Packs of different thicknesses, up to 0.5 kg, must not slide back toward the actuator when a robot's two gripper jaws push in among them, so each jaw gets a backstop on its inner face; that makes 3,000 a year. The jaw's blade is 5 mm thick and 40 mm wide; from the end of its bend, two screw holes for M3 lie at 8.5 and 30.5 mm, 7 mm beside the centre line, and the grip pad begins at 76.5 mm. When the jaws close, their inner faces come to 56 mm apart, and the opposite jaw's backstop then passes on the other side of the centre line.

A staircase stops a thick pack early and a thin one late, so I give the part five steps that fall from 32 mm at the rear to 3 mm at the front, over a length of 70 mm. It ends 6 mm short of the grip pad.

At 32 mm high, two of them overlap when the jaws close to 56 mm. They must therefore pass side by side. Each is 12 mm thick and stands 1 mm off the centre line, which leaves 2 mm between them.

Acetal is smooth against packaging, light, and takes a thread. The staircase is a flat profile, so it is laser-cut from 12 mm sheet. Two M3 threads, 9 mm deep, are then tapped into the base edge at mid-thickness, and the screws come through the jaw from outside. Even the front one has about 18 mm of material above the base.

The part in OpenSCAD (millimetres):

```openscad
/*
Wedge.

x runs forward from its rear end, which lies 0.5 mm in front of the end of the jaw's bend. y rises from its base on the jaw,
and z runs through its thickness, away from the jaw's centre line.
In WEDGE, back and screws are counted from the robot's wrist centre, 209.5 mm behind the end of the bend.
*/

$fn = 96;

/* [WEDGE] */
back = 210;
long = 70;
high = 32;
thick = 12;
steps = 5;
screws = [218, 240];

/* [Screw threads] */
size = 3;
pitch = 0.5;
thread = 9;

/* [Hidden] */
eps = 0.1;

// Tapped hole down from z = 0; it is drilled three pitches deeper than its thread.
module tapped(size, pitch, thread) {
    d = size - pitch;
    depth = thread + 3 * pitch;
    point = 0.3 * d;
    rotate_extrude()
        polygon([
            [0, eps],
            [size / 2, eps],
            [size / 2, -thread],
            [d / 2, -thread],
            [d / 2, -depth],
            [0, -depth - point]
        ]);
}

module wedge_flat() {
    step = long / steps;
    rise = (high - 3) / steps;
    teeth = [
        for (k = [0 : steps - 1])
            each [
                [long - k * step, 3 + k * rise],
                [long - (k + 0.6) * step, 4 + k * rise]
            ]
    ];
    polygon(concat([[0, 0], [long, 0]], teeth, [[2, high], [0, high]]));
}

difference() {
    linear_extrude(height = thick)
        wedge_flat();

    // Screws
    for (x = screws)
        translate([x - back, 0, thick / 2])
            rotate([90, 0, 0])
                tapped(size, pitch, thread);
}
```
